Outside air enters a rooftop fan through a 570 × 405 mm opening in an upright wall. This part keeps rain off that opening and carries two washable filters, each 603 × 349 × 22.2 mm and 0.7 kg. Take the wall's face, at the middle of the hood's top line, as datum. The opening starts 20 mm below it. The wall has 5 mm holes 320 mm either side, at 30, 225 and 420 mm down, and 150 mm either side at 15 mm up. Nothing may reach more than 636 mm from the wall, and a switch box starts 482 mm down. Guide strips with 5 mm holes at ±30 and ±240 mm along their length, 6.8 mm above their lower face, hold the filters down, and a separate lip closes the outer end after they slide in. The lip lies on the hood's roof, with 6.6 mm holes 130 mm either side, 546 mm from the wall. The flow is 0.944 m³/s, at 2.5 m/s at most over the filters. 300 a year.

Both filters are needed: 0.944/(2 × 0.603 × 0.349) = 2.24 m/s. End to end they measure 698 mm, too long to lie flat within 636 mm, so the mouth slopes down to the wall at 37°. The roof then reaches 574 mm and still covers the whole mouth from falling rain.

Roof and tapered cheeks are one folded sheet, 610 mm wide, which leaves about 4.6 mm beside the filters. Ledges 20 mm wide along the lower edges of the cheeks carry them. The outer end stays open for sliding them in, with two holes in the roof for the lip's clinch nuts.

Flanges of 26 mm at the sides and top lie on the wall. Their rivet holes are 5.5 mm over the wall's 5 mm, and three more in each cheek take the guides. The folds leave a notch of about 6 × 4 mm at each upper corner by the wall, where rain on the flat roof would run in. Polyurethane seam sealant fills both notches, and the flanges are bedded in it, as the hood is riveted on.

It is 1.21 mm galvanised steel, laser cut, folded and powder coated.

CAD program (OpenSCAD, mm):

```openscad
// Hood. The origin is the middle of the roof's edge at the inlet wall.

$fn = 96;
eps = 0.01;

T_SKIN = 1.21;
RIVET_CLEAR = 5.5;
CLINCH_HOLE = 8.7;
HOOD_W = 610;
HOOD_REACH = 574;
HOOD_NOSE = 34;
HOOD_SLOPE = 37;
MOUTH = HOOD_REACH / cos(HOOD_SLOPE);
GUIDE_MID = 350;
GUIDE_RIVETS_AT = [240, -30, -240];
GUIDE_RIVET_UP = 32;
LEDGE = 20;
HOOD_FLANGE = 26;
HOOD_RIVET_IN = 15;
LIP_SCREWS = [for (x = [-130, 130]) [x, HOOD_REACH - 28]];
HOOD_HOLES = concat(
    [for (s = [-1, 1], z = [30, 225, 420]) [s * (HOOD_W / 2 + HOOD_RIVET_IN), -z]],
    [for (x = [-150, 150]) [x, HOOD_RIVET_IN]]
);  // x, and height from the hood's top line

t = T_SKIN;
x = HOOD_W / 2;
deep = HOOD_NOSE + HOOD_REACH * tan(HOOD_SLOPE);
root = 3 * T_SKIN;
ledge_l = MOUTH - 15;

// the hood's mouth, from its upper end
module slope() {
    translate([0, HOOD_REACH, -HOOD_NOSE]) rotate([HOOD_SLOPE, 0, 0]) children();
}

module both_sides() {
    children();
    mirror([1, 0, 0]) children();
}

function unit(v) = v / norm(v);
function left(v) = [-v.y, v.x];

// One face of a folded strip, d to the left of its corners.
function face(t, corners, d) =
    let (
        n = len(corners) - 1,
        legs = [for (k = [0:n - 1]) unit(corners[k + 1] - corners[k])],
        steps = $fn / 4
    )
    [
        corners[0] + d * left(legs[0]),
        for (k = [1:n - 1])
            let (u = legs[k - 1], v = legs[k], middle = corners[k] + 2 * t * (v - u))
            for (i = [0:steps])
                let (a = 90 * i / steps)
                middle + (2 * t - d) * (u * sin(a) - v * cos(a)),
        corners[n] + d * left(legs[n - 1])
    ];

// A folded strip. Its corners (x, y) lie on its right-hand face.
// Each bend is a square turn to the left, with inside radius t.
module folded(t, width, corners) {
    right_face = face(t, corners, 0);
    left_face = face(t, corners, t);
    linear_extrude(height = width, center = true)
        polygon(concat(right_face, [for (i = [len(left_face) - 1:-1:0]) left_face[i]]));
}

module shell() {
    difference() {
        translate([0, (HOOD_REACH + root) / 2, 0]) rotate([90, 0, 0])
            folded(t, HOOD_REACH - root, [[x, -deep], [x, 0], [-x, 0], [-x, -deep]]);
        // below the mouth
        slope() translate([-MOUTH, -MOUTH, root - deep])
            cube([2 * MOUTH, 2 * MOUTH, deep]);
    }
}

// ledges that carry the filters
module ledge() {
    slope() translate([0, -ledge_l / 2, 0]) rotate([90, 0, 0])
        folded(t, ledge_l, [[x - LEDGE, 0], [x, 0], [x, 4 * t]]);
}

// flanges on the wall, bedded in seam sealant, which also fills the notch at each upper corner
module flange() {
    translate([0, 0, -deep / 2 + 3])
        folded(t, deep - 18, [[x - t, 4 * t], [x - t, 0], [x + HOOD_FLANGE, 0]]);
}

module top_flange() {
    rotate([90, 0, 90])
        folded(t, HOOD_W - 12, [[0, HOOD_FLANGE], [0, -t], [4 * t, -t]]);
}

module wall_rivets() {
    for (p = HOOD_HOLES)
        translate([p.x, t + eps, p.y]) rotate([90, 0, 0])
            cylinder(d = RIVET_CLEAR, h = t + 2 * eps);
}

module guide_rivets() {
    slope() for (y = GUIDE_RIVETS_AT)
        translate([0, y - GUIDE_MID, GUIDE_RIVET_UP]) rotate([0, 90, 0])
            cylinder(d = RIVET_CLEAR, h = HOOD_W + 2 * eps, center = true);
}

module lip_screws() {
    for (p = LIP_SCREWS)
        translate([p.x, p.y, -t - eps])
            cylinder(d = CLINCH_HOLE, h = t + 2 * eps);
}

difference() {
    union() {
        shell();
        both_sides() ledge();
        both_sides() flange();
        top_flange();
    }
    wall_rivets();
    guide_rivets();
    lip_screws();
}
```
